- The lower leg of a robot's lifting arm, between the elbow and the fork.
- Datum: centre of the elbow's bolt group, with distances along the leg.
- At each end a pair of 2.66 mm steel plates lies against both sides, 12.7 mm apart. Each pair has four M5 bolts in a pattern 17 mm long and 11 mm high. The fork's group is centred at 119 mm.
- The upper leg is 25.4 mm high and meets this one at the elbow, at 76 degrees.
- Worst load: one fork catches at its tip, square to its path, and the drive's clutch slips. This puts 49 N m on the leg at the elbow.
- Opponents' weapons strike it, so it is changed often and should be cheap.
- Low mass is wanted: it hangs far out on the arm.
- Four a year, plus spares.

A flat bar is enough, since the steel plates make both joints. It is 12.7 mm thick to fill the gap between them and 25.4 mm high to match the upper leg.

At a row of bolt holes 1,020 mm³ of section modulus remains, so 49 N m gives 48 MPa. Phenolic laminate takes about twice that in bending. The bar weighs some 60 g; in aluminium it would be about 120 g.

It is 147.5 mm long, from 14.5 mm behind the elbow's centre to 133 mm. Each end has six 5.3 mm holes, in two rows 11 mm apart at steps of 17 mm: four for the plates and one further pair toward the middle. At the fork end one corner is cut off and the other rounded.

Routing cuts outline and holes from half-inch sheet in one set-up, which keeps a spare cheap.

The part in CadQuery (millimetres):

```python
"""Second link."""

import cadquery as cq

HALF_INCH = 12.7
LINK_T = HALF_INCH
LINK_W = 25.4
BOLT_ROW, BOLT_STEP, BOLT_HOLE = 5.5, 17, 5.3
LINK_END = 7.5
FORK_S = 7 * BOLT_STEP  # from the elbow's bolts to the fork's


def plate(corners, thickness):
    """A plate with a closed outline; a corner's third number is its radius."""
    body = cq.Workplane("XY").polyline([c[:2] for c in corners]).close().extrude(thickness)
    for x, y, r in corners:
        corner = cq.selectors.NearestToPointSelector((x, y, thickness / 2))
        body = body.edges("|Z").edges(corner).fillet(r)
    return body


def bolt_rows(start, count):
    return [(start + k * BOLT_STEP, v) for k in range(count) for v in (-BOLT_ROW, BOLT_ROW)]


SECOND_LINK_HOLES = bolt_rows(-BOLT_STEP / 2, 3) + bolt_rows(FORK_S - 1.5 * BOLT_STEP, 3)


def second_link_outline():
    start, end = -BOLT_STEP / 2 - LINK_END + 1.5, FORK_S + BOLT_STEP / 2 + LINK_END
    return [
        (start, -LINK_W / 2, 1),
        (end - 2, -LINK_W / 2, 6),
        (end - 2, LINK_W / 2 - 6, 3),
        (end - 7, LINK_W / 2, 3),
        (start, LINK_W / 2, 1),
    ]


link = (
    plate(second_link_outline(), LINK_T)
    .faces(">Z")
    .workplane(origin=(0, 0, 0))
    .pushPoints(SECOND_LINK_HOLES)
    .hole(BOLT_HOLE)
)

result = link
```
